- One place of a ring that holds a 160 mm tube line upright. The finished ring is lowered over the standing tubes.
- Datum: the tube's axis, 480 from the ring's centre; x points outward.
- Ring: radii 385 to 580, sixteen places of 22.5°.
- On one side, centred on the seam, stands an arm 12.7 thick and 30 high. On the other side the next segment follows. The arm is on the left at one place and on the right at the next.
- Steel straps 6.35 thick lie underneath. Their M6 × 20 countersunk screws come up at (-76, ±60) and (70, ±90).
- Side load from the tube: up to 500 N.
- 108 a year.

At 108 a year, left- and right-hand versions would be a nuisance, so one piece serves both by being turned over. The four holes lie symmetrically and are tapped M6 right through, and both faces are alike.

It is milled from 30 mm PVC plate, level with the arm. The passage is 160.6, enough for sawn tube to slide, with 0.5 lead-ins at both ends. On the arm's side the edge stands 6.5 back from the seam, on the other 0.3. The thinnest wall, beside the arm, is still nearly 7 mm.

The screws get 13.6 mm of thread after the strap, more than two diameters, which suits plastic. The 500 N spreads over 160 × 30 mm, about 0.1 N/mm².

The part in FreeCAD (millimetres):

```python
"""Top segment."""

import math

import FreeCAD as App
import Part
from FreeCAD import Vector

TUBE_D = 160  # line port: 160 mm pneumatic conveying tube
LEAD_IN = 0.5
PLACES = 16
STEP = 360 / PLACES
PITCH_R = 480
RING_T, RING_R = 30, (385, 580)
SEAM_GAP = 0.3
STUB_PLAY = 0.6
ARM_T = 12.7
MOUNT_HOLES = [(x, side * y) for x, y in ((-76, 60), (70, 90)) for side in (-1, 1)]


def bore_holes(piece, z, points, d, depth):
    """Flat-bottomed holes that go into the piece from a plane."""
    holes = [Part.makeCylinder(d / 2, depth, Vector(x, y, z - depth)) for x, y in points]
    return piece.cut(holes)


def lead_in(piece, z, inward, d):
    cone = Part.makeCone(d / 2 + LEAD_IN, d / 2 - LEAD_IN, 2 * LEAD_IN, Vector(0, 0, z), inward)
    return piece.cut(cone)


def segment_outline():
    """One place of a ring, about its tube's axis. The arm lies on the -y side; turned over, it serves the other hand."""
    corners = []
    for side, gap in ((-1, ARM_T / 2 + SEAM_GAP / 2), (1, SEAM_GAP)):
        for r in RING_R:
            # the side runs parallel to the ray between two places, a gap inside it
            angle = side * (math.radians(STEP / 2) - math.asin(gap / r))
            corners.append(Vector(r * math.cos(angle) - PITCH_R, r * math.sin(angle), 0))
    low_in, low_out, high_in, high_out = corners
    edges = [
        Part.LineSegment(low_in, low_out).toShape(),
        Part.Arc(low_out, Vector(RING_R[1] - PITCH_R, 0, 0), high_out).toShape(),
        Part.LineSegment(high_out, high_in).toShape(),
        Part.Arc(high_in, Vector(RING_R[0] - PITCH_R, 0, 0), low_in).toShape(),
    ]
    return Part.Face(Part.Wire(edges))


passage = TUBE_D + STUB_PLAY
bore = TUBE_D + STUB_PLAY
hole = 6

piece = segment_outline().extrude(Vector(0, 0, RING_T))
corner_edges = [e for e in piece.Edges if e.BoundBox.ZLength > RING_T / 2]
piece = piece.makeFillet(1.5, corner_edges)
piece = bore_holes(piece, RING_T, [(0, 0)], passage, RING_T)
piece = bore_holes(piece, RING_T, MOUNT_HOLES, hole, RING_T)
for z, inward in ((RING_T, Vector(0, 0, -1)), (0, Vector(0, 0, 1))):
    piece = lead_in(piece, z, inward, bore)

result = piece
Part.show(result)
```
